The cables of our robot leave its column at the front and plug into the arm's foot just above. They need a cover; you have its front and top, a colleague its two flat sides.

Take x forward from the column's axis, y across and z above the floor. The column's face is at x = 90, with two M6 threads at y = ±22, z = 860. A sleeve covers that face up to z = 866 and stands out to x = 92. Its top edge dips to z = 844 over y = ±35, rising to full height at ±68; the dip's two lower corners are rounded to a 40 mm radius.

The cables emerge at z = 985 and bow out to x = 225 near z = 1,047. The plug reaches x = 243, y = ±26 and z = 1,234; the pad it sits on reaches x = 143 and z = 1,236. The arm's round foot has a 113 mm radius there, and a turning part begins at z = 1,299. The side plates' inner faces are at y = ±73. A mast stands at x = 400. 120 a year.

A single strip can follow the cables from the column up and over the plug. I laser-cut it from 2 mm DC01, 146 mm wide to fit between the side plates, and fold it three times. It is then welded to them and coated.

A 34 mm tab lies on the column's face and has two 6.6 mm holes for the M6 screws. Its lower corners are cut away, so it drops into the sleeve's dip with 2 mm below it, or 0.9 mm at the dip's rounded corners, and the two sheets never stack up. From z = 880 the strip slopes out to x = 295 at z = 1,050, which keeps it outside the cables' bow. It then rises to z = 1,242 and turns back over the plug.

That leaves 50 mm in front of the plug and 4 mm above its pad. The top ends at x = 118, 5 mm from the arm's foot, and stays well below the turning part.

CAD program (CadQuery, mm):

```python
"""Cowl wrap."""

import cadquery as cq

BOTH = (1, -1)


def inset(corners, t):
    """The line that runs t to the left of the given one."""
    points = [cq.Vector(*c) for c in corners]
    lefts = [cq.Vector(0, 0, 1).cross((b - a).normalized()) for a, b in zip(points, points[1:])]
    lefts = [lefts[0], *((a + b) * (1 / (1 + a.dot(b))) for a, b in zip(lefts, lefts[1:])), lefts[-1]]
    return [(p.x + n.x * t, p.y + n.y * t) for p, n in zip(points, lefts)]


def folded(corners, t, half_width):
    """A sheet that lies to the left of the corners, bent at an inside radius of its thickness."""
    other = inset(corners, t)
    sheet = cq.Workplane("XZ").polyline(corners + other[::-1]).close().extrude(half_width, both=True)
    for k in range(1, len(corners) - 1):
        a, b, c = (cq.Vector(*p) for p in corners[k - 1 : k + 2])
        outer, inner = (corners[k], other[k]) if (b - a).cross(c - b).z > 0 else (other[k], corners[k])
        for (x, z), radius in ((outer, 2 * t), (inner, t)):
            sheet = sheet.edges("|Y").edges(cq.selectors.NearestToPointSelector((x, 0, z))).fillet(radius)
    return sheet


COLUMN_W = 180
MOUNT_Z = 1120
SLEEVE_SCALLOP = (35, 68)
SHEET = 2
COWL_SIDE, COWL_FRONT, COWL_TOP, COWL_KNEE, COWL_FOOT, COWL_CLEAR = 75, 295, MOUNT_Z + 122, MOUNT_Z - 70, MOUNT_Z - 240, 126
COWL_BOLT_CLEAR = 6.6  # M6
COWL_SCREWS = [(side * 22, COWL_FOOT - 20) for side in BOTH]
COLUMN_FACE = COLUMN_W / 2
COWL_LINE = [(COLUMN_FACE + SHEET, COWL_FOOT - 34), (COLUMN_FACE + SHEET, COWL_FOOT), (COWL_FRONT, COWL_KNEE), (COWL_FRONT, COWL_TOP), (COWL_CLEAR - 8, COWL_TOP)]

wrap = folded(COWL_LINE, SHEET, COWL_SIDE - SHEET)
column_face = cq.Workplane("YZ", origin=(COLUMN_FACE, 0, 0))
for side in BOTH:  # its tab lies in the sleeve's scallop
    corners = [(SLEEVE_SCALLOP[0] - 3, COWL_LINE[0][1]), (COWL_SIDE, COWL_LINE[0][1]), (COWL_SIDE, COWL_FOOT - 6)]
    wrap = wrap.cut(column_face.polyline([(side * y, z) for y, z in corners]).close().extrude(SHEET))
wrap = wrap.cut(
    cq.Workplane("YZ", origin=(COLUMN_FACE, 0, 0)).pushPoints(COWL_SCREWS).circle(COWL_BOLT_CLEAR / 2).extrude(SHEET)
)

result = wrap
```
